We need twelve of these a year, ten to hold 24 mm gear motors and two to hold encoders with the same face, in the printed plastic housings of a laboratory robot. The motor's face has a 14 mm pilot, 1 mm high, and four M2 threads, 4 mm deep, on a 19 mm circle. The housing's bore is 26.05 mm, and the next piece in it lies 20 mm from the motor's face. Two M3 screws come in through the housing from opposite sides, 10 mm from that face. A shaft coupling, 12.7 mm across, with set screws that sweep 13.2 mm, turns on the motor's axis over the first 18 mm and must run free. Peak torque is 0.7 N m. The motor has to stay square to the bore and come out without disturbing the shaft beyond.

The ring has to hold the motor, centre it and leave room for the coupling, all within 26 × 20 mm. It is turned from aluminium, which takes M3 threads directly where plastic would need inserts.

The outside is 26 mm, 0.05 mm less than the housing's bore, so over its length the motor can hardly tip. One 14 mm bore centres on the motor's pilot and clears the coupling's body by 0.65 mm all round and its set screws by (14 − 13.2) / 2 = 0.4 mm.

Four 2.4 mm holes take M2 × 20 screws. Their heads sink into a recess, 23.4 mm wide and 3.5 mm deep, below the far face. The screws then pass 16.5 mm of metal and enter the motor by 3.5 of its 4 mm.

Two M3 threads in the rim lie half way along, between the long screws. At peak torque each side screw carries 0.7 / (2 × 0.013) = 27 N.

The model, in build123d:

```python
"""Motor ring."""

import math
from build123d import *

MOTOR_PILOT_D = 14
MOTOR_PCD = 19
RING_D = 26
RING_H = 20
RING_RECESS_D, RING_RECESS_DEEP = 23.4, 3.5  # for the heads of the gearhead's screws
BREAK = 0.3  # lead-in chamfer
CLEAR = {2: 2.4, 3: 3.4, 4: 4.5, 5: 5.5}


def sin(degrees):
    return math.sin(math.radians(degrees))


def cos(degrees):
    return math.cos(math.radians(degrees))


def bolt_circle(pcd, count=4, start=45):
    return [(pcd / 2 * cos(start + k * 360 / count), pcd / 2 * sin(start + k * 360 / count)) for k in range(count)]


def stepped(start, *steps):
    """Corners (r, z) of a row of (diameter, end) steps that begins at z = start."""
    corners = []
    for d, end in steps:
        corners += [(d / 2, start), (d / 2, end)]
        start = end
    return corners


def broken(outside, inside=(), edge=BREAK):
    """A turned piece's half section, up the outside and down the inside, with its square outer edges chamfered."""
    corners = [*outside, *(reversed(inside) if inside else [(0, outside[-1][1]), (0, outside[0][1])])]
    points = []
    for a, b, c in zip(corners[-1:] + corners, corners, corners[1:] + corners[:1]):
        before, after = math.dist(a, b), math.dist(b, c)
        turn = ((b[0] - a[0]) * (c[1] - b[1]) - (b[1] - a[1]) * (c[0] - b[0])) / before / after
        if b[0] > 0 and turn > 0.99 and min(before, after) > 2 * edge:
            points += [tuple(q + (p - q) * edge / run for p, q in zip(other, b)) for other, run in ((a, before), (c, after))]
        else:
            points.append(b)
    return points


def half_section(points, plane=Plane.XZ):
    with BuildSketch(plane) as sketch:
        with BuildLine():
            Polyline(*points, close=True)
        make_face()
    return sketch.sketch


def radial(angle, r, z):
    """A plane at radius r that looks outward from the z axis."""
    return Plane((r * cos(angle), r * sin(angle), z), x_dir=(0, 0, -1), z_dir=(cos(angle), sin(angle), 0))


def ring_section():
    return broken(stepped(0, (RING_D, RING_H)), stepped(0, (MOTOR_PILOT_D, RING_H - RING_RECESS_DEEP), (RING_RECESS_D, RING_H)))


with BuildPart() as ring:
    revolve(half_section(ring_section()), Axis.Z)
    with Locations(*bolt_circle(MOTOR_PCD)):
        Hole(CLEAR[2] / 2)
    with Locations(radial(0, 0, RING_H / 2)):
        Cylinder(1.5, 2 * RING_D, mode=Mode.SUBTRACT)

result = ring.part
```
